We need the lid for the drive bay on a powered hand brace's forearm splint, IP44. Measure x from the wrist toward the hand, angles round the arm from its back (thumb's side positive), and heights from the splint's scanned outside, straight out from the middle of the arm. A 3 mm foam cord rings the bay from x = -187 to -20, between -80° and 77° at the elbow and -39° and 78° at the wrist. It pushes back with about 0.2 N/mm and must stay squeezed by a quarter. A rim stands at x = -190. The screws stand square to a surface at height 3.45. M2.5 bushings (x and angle where the screw's axis crosses that surface, depth of face down the axis from there): (-27, 26°, 2.4), (-27, -28°, 2.4), (-139, -70°, 2.4), (-180, -71°, 3.7), (-160, 64°, 3.7), (-76, 72.5°, 3.4). Only three are not quite square: the screws at -180 and -160 lean 6° toward the thumb; the last leans 6° the other way. Warm air leaves at x = -66 and -54, 54°, through 10.2 mm mesh discs. 150 a year, every arm different.

Every cover follows another scan, so I sinter it in PA12; a mould would serve one wearer. Measured straight out from the middle of the arm, the wall is 1.6 mm and sits 1.85 mm over the splint, which squeezes the 3 mm cord by 38% where the splint's outside lies square to that line. Along the little finger's side it slopes by up to about 32° under the cord. Square to the surface, that leaves about 1.35 mm of wall over a gap of about 1.6 mm, and the cord is squeezed by nearly half.

Between six screws the cord could lift so thin a shell. Three hoops, 3 to 4 mm deep, stiffen it across at x = -182, -166 and -76. A 6 mm rib runs along the little finger's side from -134 to -38, where no screw holds it, and a 3 mm bead stiffens the thumb's edge from outside.

At each screw a 7.5 mm boss leaves 2 mm under the sunk head. A seat 0.8 mm deep in its underside takes a 1 mm O-ring, squeezed by a fifth, which also keeps the screw from dropping out. The two air holes are 5.5 mm wide, with the mesh discs sunk 0.6 mm so that nothing rubs them off.

CAD program (CadQuery, mm):

```python
"""Cover."""

import math
import cadquery as cq

WALL, LOFT_STEP = 2.5, 7
ARM_ROWS = [(-196, -1, -6, 48, 43), (-140, -1, -7, 48, 43), (-95, -1, -7, 46, 41), (-50, 0, -3, 37, 32), (-25, 0, -2, 33, 28),
            (0, 2, -2, 32, 27), (25, 11, -1, 36, 25), (45, 19, 0, 42, 24), (70, 22, 0, 43, 24)]
BEARINGS = (-140, -100, -80, -60, -40, -20, 0, 20, 40, 60, 80, 100, 140)
HEIGHT_ROWS = [(-196, WALL, WALL, 5, 12, 16, 18, 19, 21, 22, 17, 10, WALL, WALL),
               (-150, WALL, WALL, 5, 12, 16, 20, 21, 22, 22.5, 18.5, 11, WALL, WALL),
               (-110, WALL, WALL, WALL, 5, 11, 19.5, 20, 20.5, 21.5, 18, 11.5, WALL, WALL),
               (-80, WALL, WALL, WALL, 3, 10, 20, 20, 21, 23, 19, 13, 3, 3),
               (-43, WALL, WALL, WALL, 3, 10.5, 19.5, 19, 20, 23, 21, 16, 4, 3),
               (-28, WALL, WALL, 3, 4, 6, 12, 15, 16, 18, 18, 15.5, 6, 4),
               (-10, WALL, WALL, 3, 4, 5, 7, 10, 11, 12, 14, 14, 8, 4),
               (12, WALL, WALL, WALL, 3, 4, 6, 8, 9, 10, 13, 9, 6, 4),
               (42, WALL, WALL, WALL, 3, 5, 7, 9, 9, 10.5, 14, 9, 5, 4),
               (56, WALL, WALL, WALL, 3, 4, 5, 7, 8, 9, 11, 7, 5, 4),
               (70, WALL, WALL, WALL, 3, 4, 4, 4, 4, 4, 5, 5, 5, 4)]
COVER_EDGES = [(-189, -86, 80), (-138, -86, 80), (-100, -43, 81), (-70, -42, 81), (-32, -45, 81), (-14, -44, 81)]
COVER_GAP, COVER_WALL, COVER_CORNERS = 1.85, 1.6, (10, 16)  # corners on the little finger's side: rear, front
COVER_SCREWS = [(-27, 26, 0.4, 0, 6.5), (-27, -28, 0.4, 0, 6.5), (-139, -70, 0.4, 0, 22), (-180, -71, 1.7, -6, 22), (-160, 64, 1.7, -6, 24), (-76, 72.5, 1.4, 6, 9)]
COVER_RIBS = [*(([(x - COVER_WALL / 2, first, last), (x + COVER_WALL / 2, first, last)], depth) for x, first, last, depth in ((-182, -56, 70, 4), (-166, -38, 70, 3), (-76, -26, 58, 3))),
              ([(-134, -54, -52), (-104, -27, -25), (-70, -26, -24), (-38, -26, -24)], 6)]
COVER_BEAD = ([(-187, 77.5, 78.5), (-138, 77.5, 78.5), (-100, 78.5, 79.5), (-17, 78.3, 79.5)], 3)
OUTLETS = [(-66, 54), (-54, 54)]  # the air that comes in at the elbow leaves over the motors: x, bearing
BOSS_D, COVER_GRIP = 7.5, 2
RING_SEAT = (4.8, 0.8)
DUCT_D = 5.5
MEMBRANE_D = 10.2
MEMBRANE_SUNK = 0.6


def steps(start, end, count):
    return [start + (end - start) * k / (count - 1) for k in range(count)]


def ease(rows, x):
    """A table's values at x, on smooth curves through its rows that never overshoot them."""
    def rates(k):
        k = min(max(k, 0), len(rows) - 2)
        return [(b - a) / (rows[k + 1][0] - rows[k][0]) for a, b in zip(rows[k][1:], rows[k + 1][1:])]

    def slopes(k):
        return [2 * p * q / (p + q) if p * q > 0 else 0 for p, q in zip(rates(k - 1), rates(k))]

    k = min(max(sum(row[0] <= x for row in rows) - 1, 0), len(rows) - 2)
    h = rows[k + 1][0] - rows[k][0]
    t = (x - rows[k][0]) / h
    return [(1 + 2 * t) * (1 - t) ** 2 * a + t * (1 - t) ** 2 * h * p + t * t * (3 - 2 * t) * b + t * t * (t - 1) * h * q
            for a, b, p, q in zip(rows[k][1:], rows[k + 1][1:], slopes(k), slopes(k + 1))]


def on_arm(x, bearing, lift):
    y, z, a, b = ease(ARM_ROWS, x)
    return cq.Vector(x, y + (a + lift) * math.sin(math.radians(bearing)), z + (b + lift) * math.cos(math.radians(bearing)))


def over_splint(lift):
    return lambda x, bearing: ease(list(zip(BEARINGS, ease(HEIGHT_ROWS, x))), bearing)[0] + lift


def upright(x, bearing, height):
    """A plane on a surface round the arm: z out of it, x toward the hand."""
    def at(dx, turn):
        return on_arm(x + dx, bearing + turn, height(x + dx, bearing + turn))

    along = at(2, 0) - at(-2, 0)
    return cq.Plane(at(0, 0), along, along.cross(at(0, 2) - at(0, -2)))


def shell_section(x, first, last, inner, outer, rounded):
    """A shell's outline across the arm, between two bearings and two heights."""
    bearings = steps(first, last, 19)
    low, high = ([on_arm(x, b, height(x, b)) for b in bearings] for height in (inner, outer))
    ends = []
    for k, before in ((0, 1), (-1, -2)):
        bulge = (low[k] - low[before]).normalized() * min((high[k] - low[k]).Length * 0.5, 2.5)
        ends.append(cq.Edge.makeBezier([low[k], low[k] + bulge, high[k] + bulge, high[k]]) if rounded else cq.Edge.makeLine(low[k], high[k]))
    low, high = (cq.Edge.makeSpline(row, parameters=list(range(len(row)))) for row in (low, high))
    return cq.Wire.assembleEdges([high, ends[1], low, ends[0]])


def shell(edges, inner, outer, rounded=False, ruled=False):
    """A shell along the arm, between the edges of a table and two heights."""
    start, end = edges[0][0], edges[-1][0]
    return cq.Solid.makeLoft([shell_section(x, *ease(edges, x), inner, outer, rounded) for x in steps(start, end, max(round((end - start) / LOFT_STEP), 1) + 1)], ruled)


COVER_SEATS = [cq.Location(upright(x, bearing, over_splint(COVER_GAP + COVER_WALL))) * cq.Location((0, 0, 0), (1, 0, 0), lean) * cq.Location((0, 0, -depth))
               for x, bearing, depth, lean, _ in COVER_SCREWS]
OUTLET_SEATS = [cq.Location(upright(x, bearing, over_splint(COVER_GAP + COVER_WALL))) * cq.Location((0, 0, -MEMBRANE_SUNK)) for x, bearing in OUTLETS]


def cover_corner(x, radius, ahead):
    """What rounding takes off a corner on the little finger's side."""
    first = ease(COVER_EDGES, x)[0]
    middle = upright(x - ahead * radius / 3, first + radius / 3, over_splint(COVER_GAP + COVER_WALL / 2))

    def flat(x, bearing):
        spot = middle.toLocalCoords(on_arm(x, bearing, over_splint(COVER_GAP + COVER_WALL / 2)(x, bearing)))
        return cq.Vector(spot.x, spot.y, 0)

    back = x - ahead * radius
    corner, side, end = flat(x, first - 1.5), flat(back, ease(COVER_EDGES, back)[0] - 1.5), flat(x, first + radius)
    beyond = (corner * 2 - side - end) * (1 / 3)
    return (
        cq.Workplane(middle)
        .bezier([side, corner, end])
        .polyline([end + beyond, corner + beyond, side + beyond], includeCurrent=True)
        .close()
        .extrude(radius / 2, both=True)
    )


def cylinder(seat, diameter, bottom, top):
    """A cylinder square to a seat, between two heights over it."""
    return cq.Workplane(cq.Plane(seat)).workplane(offset=bottom).circle(diameter / 2).extrude(top - bottom)


def make_cover():
    cover = (
        cq.Workplane(obj=shell(COVER_EDGES, over_splint(COVER_GAP), over_splint(COVER_GAP + COVER_WALL), rounded=True))
        .cut(cover_corner(COVER_EDGES[0][0], COVER_CORNERS[0], -1))
        .cut(cover_corner(COVER_EDGES[-1][0], COVER_CORNERS[1], 1))
    )
    for edges, depth in COVER_RIBS:
        cover = cover.union(shell(edges, over_splint(COVER_GAP - depth), over_splint(COVER_GAP + COVER_WALL / 2), ruled=True), clean=False)
    cover = cover.union(shell(COVER_BEAD[0], over_splint(COVER_GAP + COVER_WALL / 2), over_splint(COVER_GAP + COVER_WALL + COVER_BEAD[1]), rounded=True), clean=False)
    for seat, (_, _, depth, *_) in zip(COVER_SEATS, COVER_SCREWS):
        cover = cover.union(cylinder(seat, BOSS_D, -COVER_GRIP, depth - 1))
    for seat in OUTLET_SEATS:
        cover = cover.cut(cylinder(seat, DUCT_D, -COVER_WALL, COVER_WALL))
        cover = cover.cut(cylinder(seat, MEMBRANE_D + 0.4, 0, 2))
    for seat in COVER_SEATS:
        cover = cover.cut(cylinder(seat, 5.6, 0, 3))
        cover = cover.cut(cylinder(seat, 2.9, -COVER_GRIP - 0.5, COVER_GRIP + 0.5))
        cover = cover.cut(cylinder(seat, RING_SEAT[0], -COVER_GRIP - 0.2, RING_SEAT[1] - COVER_GRIP))
    return cover


result = make_cover()
```
